Toward the screen, the ball of a monitor's tilting head ends in this half. The ball is 36 mm across and splits on a plane through its centre, which is the datum.

From the other half a zinc peg comes through: a square of 11.9 mm at the datum, its corners rounded to 2.7 mm there, narrowing 2 degrees a side, 4.5 mm long from there and tapped M6. An M6 x 16 socket screw, head 10 mm across and 6 high, on a washer of 12 x 1.6 mm, holds both halves on the peg and must pull them tight. The monitor's back lies 18.5 mm in front of the datum and tilts 16 degrees about the ball's centre; nothing may touch it.

A steel dome with a 24.5 mm opening presses on this half with 975 N and slides on it. Dry rooms, black, 50,000 a year.

The screw has to clamp plastic, not bottom on the peg. The peg's pocket is therefore 5 mm deep for 4.5 mm of peg, and a 3 mm web above it takes the washer. The pocket is 0.09 mm under the peg's size, so its taper pulls tight and keys the half.

The web's outer face is 8 mm from the datum. Washer and head bring the screw to 15.6 mm, 2.9 mm short of the monitor when that is straight and 2.1 mm at its full tilt of 16 degrees. The ball itself comes nearer: its radius of 18 mm leaves at least 0.5 mm at any tilt. The well round the screw is 14.2 mm wide, for the 12 mm washer.

I mould the half in PA6-GF30, which stands the dome's steady pressure. It is cored from the flat side to a 3 mm shell, a hub with 2 mm round the well, and eight ribs of 1.6 mm, so it cools evenly and stays round. Eight 3 mm holes pass through the shell between the ribs.

The model, in CadQuery:

```python
"""Front ball half."""

from math import acos, cos, radians, sin, tan
import cadquery as cq

WEAR = 0.5
BALL_R, BALL_WELL, BALL_HOLE_D, BALL_HOLE_R = 18, 14.2, 3, 11.7
BALL_WALL, BALL_RIB, BALL_HUB_WALL, BALL_FLOOR, BALL_WEB, BALL_SCREW_HOLE = 3, 1.6, 2, 8, 3, 6.4
PEG, PEG_R, PEG_TAPER = 12.5, 3, 2  # the zinc peg: its square's size and corner radius at the root, 8 mm behind the datum, and its taper a side
PEG_L = 2 * BALL_FLOOR - BALL_WEB - WEAR  # short of the front half's web, so that the screw clamps the ball
DRAFT, FINE_DRAFT, PRESS = 1, 0.7, 0.09  # PRESS: the interference of plastic pieces
SLOPE = tan(radians(DRAFT))


def peg(size, length):
    """The tapered square peg, from its root 8 mm behind the datum, with the ball's centre as origin."""
    squares = []
    for height in (0, length):
        less = height * tan(radians(PEG_TAPER))
        square = cq.Sketch().rect(size - 2 * less, size - 2 * less, angle=45).vertices().fillet(PEG_R - less)
        squares.append(square.moved(cq.Location(cq.Vector(0, 0, height - BALL_FLOOR))))
    return cq.Workplane("XY").placeSketch(*squares).loft(ruled=True)


def ball_hollow(hub):
    """The cored inside of a ball half, between its shell, its hub and eight ribs."""
    inner = BALL_R - BALL_WALL
    top = acos(hub * cos(radians(DRAFT)) / inner) - radians(DRAFT)  # where the hub's drafted side meets the shell
    hollow = (
        cq.Workplane("XZ")
        .moveTo(hub, 0)
        .lineTo(inner, 0)
        .threePointArc(
            (inner * cos(top / 2), inner * sin(top / 2)),
            (inner * cos(top), inner * sin(top)),
        )
        .close()
        .revolve(360, (0, 0, 0), (0, 1, 0))
    )
    root, tip = BALL_RIB / 2, (BALL_RIB + inner * SLOPE) / 2
    rib = (
        cq.Workplane("XZ")
        .polyline([(-root, 0), (root, 0), (tip, inner), (-tip, inner)])
        .close()
        .extrude(BALL_R, both=True)
    )
    for turn in range(4):
        hollow = hollow.cut(rib.rotate((0, 0, 0), (0, 0, 1), 22.5 + 45 * turn))
    return hollow


def ball_half(well):
    """A ribbed half ball with a round well in its pole."""
    return (
        cq.Workplane("XY")
        .sphere(BALL_R, angle1=0, angle2=90)
        .rotate((0, 0, 0), (0, 0, 1), 22.5)
        .cut(ball_hollow(well / 2 + BALL_HUB_WALL))
        .cut(
            cq.Workplane("XY", origin=(0, 0, BALL_FLOOR))
            .circle(well / 2)
            .extrude(BALL_R, taper=-FINE_DRAFT)
        )
    )


screw_hole = cq.Workplane("XY").circle(BALL_SCREW_HOLE / 2).extrude(BALL_R, both=True)
holes = cq.Workplane("XY").polarArray(BALL_HOLE_R, 0, 360, 8).circle(BALL_HOLE_D / 2).extrude(BALL_R)

result = (
    ball_half(BALL_WELL)
    .cut(peg(PEG - PRESS, PEG_L + WEAR))
    .cut(screw_hole)
    .cut(holes)
)
```
